A small quadcopter needs a landing leg under each of its four motors, 20,000 a year. Heights are from the floor, distances from the motor's upright axis.

- The arm above is a circuit board, underside at 18 mm, 1.2 mm thick. On each side of the motor it has a slot 1.4 mm wide that starts 6.6 mm from the axis and is open at its far end. The slot walls and the faces round them are plated and solderable.
- The motor is a can 7 mm in diameter with a flat rear, which must stop at 12.3 mm. Its two leads leave the rear 1.6 mm to one side of the arm's centre plane.
- A rubber mount round the can hangs 1.8 mm below the arm and is 11 mm across.
- Pressing the propeller on puts 24 N down the motor while the craft stands on a table.

The leg has to solder to a circuit board and pass 24 N from the motor to the table. FR4 does both: a flat fork 1.2 mm thick, routed, with lands for the solder. It stands in the arm's centre plane, so the motor's leads pass beside it.

Two prongs go up through the slots and stand 1.2 mm above the arm, which leaves height for a fillet on both faces. Shoulders beside them stop against the underside. They start 5.8 mm from the axis, 0.3 mm clear of the rubber. A 1 mm router relief in each inner corner lets the board sit flat.

The ledge at 12.3 mm catches the can's rear on both sides of a 5.4 mm gap. Contact is 2 x 0.8 x 1.2 = 1.9 mm², so 24 N gives about 12 MPa. The outer edges run down to one rounded foot of 2 mm radius directly under the motor, so the press doesn't tip the leg. The bends in the outline have 2 mm radii, except for 1 mm beside the ledge.

The model, in CadQuery:

```python
"""Leg."""

import math
import cadquery as cq

BOARD_T = 1.2
BOARD_Z = 18  # underside above the floor
DECK_Z = BOARD_Z + BOARD_T
LEG_W, PRONG_IN, PRONG_UP = 20.4, 7.1, 1.2
SHOULDER_IN, KNEE_Z, CROTCH_Z, CROTCH_W, FOOT_R = 5.8, 15.5, 8, 5.4, 2
LEDGE_W = 8.8  # the motor's rear stops on this ledge
RELIEF_D, RELIEF_IN, FOOT_LEAN = 1, 0.3, 60
LEAD_IN = 0.3
CAN_L = 16
MOTOR_Z = 28.3  # set by the leg's ledge
LEDGE_Z = MOTOR_Z - CAN_L


def make_leg():
    """A fork round the motor: y is the height above the floor."""
    top = DECK_Z + PRONG_UP
    toe = (FOOT_R * math.sin(math.radians(FOOT_LEAN)), FOOT_R * (1 - math.cos(math.radians(FOOT_LEAN))))
    half = [(LEG_W / 2, KNEE_Z), (LEG_W / 2, top), (PRONG_IN, top), (PRONG_IN, BOARD_Z), (SHOULDER_IN, BOARD_Z), (SHOULDER_IN, KNEE_Z),
            (LEDGE_W / 2, LEDGE_Z), (CROTCH_W / 2, LEDGE_Z), (CROTCH_W / 2, CROTCH_Z)]
    other_half = [(-x, y) for x, y in reversed(half)]

    body = (
        cq.Workplane("XY")
        .moveTo(-toe[0], toe[1])
        .threePointArc((0, 0), toe)
        .polyline(half + other_half, includeCurrent=True)
        .close()
        .extrude(BOARD_T)
    )
    body = (
        body.edges("|Z")
        .filter(lambda e: abs(e.Center().x) > 1 and min(abs(e.Center().y - KNEE_Z), abs(e.Center().y - CROTCH_Z)) < 0.01)
        .fillet(FOOT_R)
    )
    body = (
        body.edges("|Z")
        .filter(lambda e: abs(abs(e.Center().x) - LEDGE_W / 2) < 0.01 and abs(e.Center().y - LEDGE_Z) < 0.01)
        .fillet(RELIEF_D)
    )
    body = body.edges("|Z").edges(">Y").chamfer(LEAD_IN)

    # router relief
    relief_x, relief_y = PRONG_IN - RELIEF_IN, BOARD_Z + RELIEF_IN
    relief = (
        cq.Workplane("XY")
        .pushPoints([(-relief_x, relief_y), (relief_x, relief_y)])
        .circle(RELIEF_D / 2)
        .extrude(BOARD_T)
    )
    return body.cut(relief)


result = make_leg()
```
